This leg of a 300 mm divider carries the locking arc. Datum: pivot axis, x toward the point, y toward the outer edge, z = 0 at mid-thickness.

- The other leg's tongue, 2.5 mm thick at z = 0, turns inside this head through 92 degrees. Closed, it ends on the line (19.5, -0.3) to (11.7, 10.8); that last corner swings toward -y.
- The other leg's full thickness starts, closed, on the line (21.8, -0.3) to (14.4, -10.8), with a 1.5 mm root radius on the pivot side. Its faces, at z = ±3, must be flush with yours.
- Pivot journal: 5.97 mm, with a 0.2 mm radius where it meets one disc. Discs 16.5 mm across clamp both faces with 700 N, so that the head grips the tongue and holds the span.
- The arc lies on one face, held by a 3 mm rivet at (62.3, 5.6).
- The point is 285 mm out and meets its partner at y = 0.3, with the legs 0.12 degrees past parallel.

The point takes 30 N lengthwise and 10 N along z, and scribes mild steel: 45 HRC over 10 mm. 8,000 a year.

The flush faces fix the thickness at 6 mm, and the tongue takes 2.5 mm of it. That leaves two cheeks of 1.75 mm. Under 10 N of drag, each sees 10 x 269 / 2 / (12.8 x 1.75² / 6) = about 206 MPa. C45 steel, which yields at about 340 MPa, bears that and can be hardened at the point.

The slit's floor slants parallel to the closed tongue's end, about 2 mm beyond it, and lies 18.0 mm from the axis. The tongue's corner sweeps at 15.9 mm, so it passes. A saw can cut the slit because it is open on three sides. The head is 21.6 mm wide and supports the whole 16.5 mm disc.

The leg is blanked from plate, then milled along its edges. Holes are drilled: 3.2 mm for the rivet, and under size for the pivot, which is then reamed to 6 mm H7. A drill alone can cut about 0.1 mm over size, too loose for a journal with 0.03 mm of play. The inner edge stands 0.3 mm off the axis, so the points touch first. The tip is ground to 0.2 mm square and hardened over 11 mm. Short stopped bevels start 100 mm from the pivot.

The part in OpenSCAD (millimetres):

```openscad
// Fork leg.

$fn = 96;
eps = 0.01;

LENGTH = 300;
LEG_W = 10.5;
LEG_T = 6;
LEG_EDGE = 0.3;
INNER_Y = 0.3; // the inner edges stand off the pivot, so that the points meet first
OUTER_Y = INNER_Y + LEG_W;
HEAD_X = -4; // the head's round end
HEAD_R = OUTER_Y;
TIP_X = HEAD_X - HEAD_R + LENGTH;
ROOT_X = 19.5; // the slanted edge from leg to head
SLANT = 35;
ROOT_R = 3.5;
ROOT_TANGENT = ROOT_R * tan((90 - SLANT) / 2); // from the corner to the ends of its arc
CORNER_X = ROOT_X - (HEAD_R + INNER_Y) * tan(SLANT);
BEVEL_X = 100; // stopped bevels that fade toward the point
BEVEL_L = 25;
BEVEL = 1.8;
TAPER_X = 212; // the outer edge curves in
TAPER_ANGLE = 6.5;
TAPER_R = 200;
TAPER_TANGENT = TAPER_R * tan(TAPER_ANGLE / 2);
TAPER_STEPS = 16;
THIN_X = 245; // both faces fall toward the point
THIN_ANGLE = 2.5;
POINT_L = 7;
TIP_LAND = 0.2;
POINT_X = TIP_X - POINT_L;
POINT_W = LEG_W - (POINT_X - TAPER_X) * tan(TAPER_ANGLE);
POINT_T = LEG_T - 2 * (POINT_X - THIN_X) * tan(THIN_ANGLE);
BLANK_X = TIP_X + 1; // the blade's end before it is pointed
TONGUE_T = 2.5; // also the slit's sizes: an H9/h9 push fit, whose play the discs at the pivot close
SHOULDER_X = 22;
PIVOT_D = 6;
MOUTH = 0.3;
WING_R = 62.5;
HOLE_ANGLE = asin((INNER_Y + LEG_W / 2) / WING_R);
HOLE = [WING_R * cos(HOLE_ANGLE), WING_R * sin(HOLE_ANGLE)]; // where the locking arc crosses the middle of a leg
RIVET_HOLE_D = 3.2;

// A through cutter for thickness t, with a 45 degree mouth at both ends.
module mouthed_cutter(r, mouth, t) {
    cylinder(h = t + 2 * eps, r = r, center = true);
    for (side = [0, 1])
        mirror([0, 0, side])
            translate([0, 0, t / 2 - mouth])
                cylinder(h = mouth + eps, r1 = r, r2 = r + mouth + eps);
}

module head_outline() {
    hull() {
        translate([HEAD_X, 0]) circle(r = HEAD_R);
        polygon([
            [HEAD_X, -HEAD_R],
            [CORNER_X, -HEAD_R],
            [CORNER_X + 2 * HEAD_R * tan(SLANT), HEAD_R],
            [HEAD_X, HEAD_R]
        ]);
    }
}

module head() {
    hull() {
        linear_extrude(LEG_T - 2 * LEG_EDGE, center = true) head_outline();
        linear_extrude(LEG_T, center = true) offset(delta = -LEG_EDGE) head_outline();
    }
}

// The rounded inner corner between head and blade.
module root() {
    r = ROOT_R + 2 * LEG_EDGE;
    translate([ROOT_X + ROOT_TANGENT, INNER_Y - ROOT_R, 0])
        difference() {
            linear_extrude(LEG_T, center = true)
                polygon([
                    [0, 0],
                    [0, r],
                    [-r * tan((90 - SLANT) / 2), r],
                    [-r * cos(SLANT), r * sin(SLANT)]
                ]);
            mouthed_cutter(ROOT_R, LEG_EDGE, LEG_T, $fn = 360);
        }
}

// The blade seen from above.
module blade_outline() {
    polygon(concat(
        [
            [HEAD_X, INNER_Y],
            [BLANK_X, INNER_Y],
            [BLANK_X, OUTER_Y - (BLANK_X - TAPER_X) * tan(TAPER_ANGLE)]
        ],
        [
            for (i = [TAPER_STEPS:-1:0])
                let (a = TAPER_ANGLE * i / TAPER_STEPS)
                    [TAPER_X - TAPER_TANGENT + TAPER_R * sin(a), OUTER_Y - TAPER_R + TAPER_R * cos(a)]
        ],
        [[HEAD_X, OUTER_Y]]
    ));
}

// The blade seen from the side.
module thinning() {
    end_t = LEG_T - 2 * (BLANK_X - THIN_X) * tan(THIN_ANGLE);
    polygon([
        [HEAD_X, -LEG_T / 2],
        [THIN_X, -LEG_T / 2],
        [BLANK_X, -end_t / 2],
        [BLANK_X, end_t / 2],
        [THIN_X, LEG_T / 2],
        [HEAD_X, LEG_T / 2]
    ]);
}

// What lies within both the outline and the side view, each drawn in by its inset.
module blade_core(outline_inset, side_inset) {
    intersection() {
        linear_extrude(2 * LEG_T, center = true)
            offset(delta = -outline_inset) blade_outline();
        rotate([90, 0, 0])
            linear_extrude(4 * LEG_W, center = true)
                offset(delta = -side_inset) thinning();
    }
}

module blade() {
    reach = 45; // the point's slopes run back past the head, in point lengths
    back_x = TIP_X - reach * POINT_L;
    back_y = INNER_Y + TIP_LAND + reach * (POINT_W - TIP_LAND);
    back_z = (TIP_LAND + reach * (POINT_T - TIP_LAND)) / 2;

    intersection() {
        hull() {
            blade_core(0, LEG_EDGE);
            blade_core(LEG_EDGE, 0);
        }
        linear_extrude(2 * LEG_T, center = true)
            polygon([
                [back_x, 0],
                [TIP_X, 0],
                [TIP_X, INNER_Y + TIP_LAND],
                [back_x, back_y]
            ]);
        rotate([90, 0, 0])
            linear_extrude(4 * LEG_W, center = true)
                polygon([
                    [back_x, -back_z],
                    [TIP_X, -TIP_LAND / 2],
                    [TIP_X, TIP_LAND / 2],
                    [back_x, back_z]
                ]);
    }
}

module bevels() {
    for (side = [0, 1], y = [INNER_Y, OUTER_Y])
        mirror([0, 0, side])
            translate([BEVEL_X, y, LEG_T / 2])
                multmatrix([
                    [1, 0, 0, 0],
                    [0, 1, 0, 0],
                    [BEVEL / BEVEL_L, 0, 1, 0],
                    [0, 0, 0, 1]
                ])
                    rotate([90, 0, 90])
                        linear_extrude(BEVEL_L) circle(r = BEVEL, $fn = 4);
}

// What both legs share: outline, point, broken edges, stopped bevels, and the pivot hole for a head head_t thick.
module leg(head_t) {
    difference() {
        union() {
            head();
            root();
            blade();
        }
        bevels();
        mouthed_cutter(PIVOT_D / 2, MOUTH, head_t);
    }
}

// the slit's floor is slanted
module slit() {
    translate([SHOULDER_X, 0, 0])
        rotate([0, 0, SLANT])
            translate([-2 * LEG_W, 0, 0])
                cube([4 * LEG_W, 6 * LEG_W, TONGUE_T], center = true);
}

difference() {
    leg(LEG_T);
    slit();
    translate(HOLE)
        cylinder(h = LEG_T + 2 * eps, d = RIVET_HOLE_D, center = true);
}
```
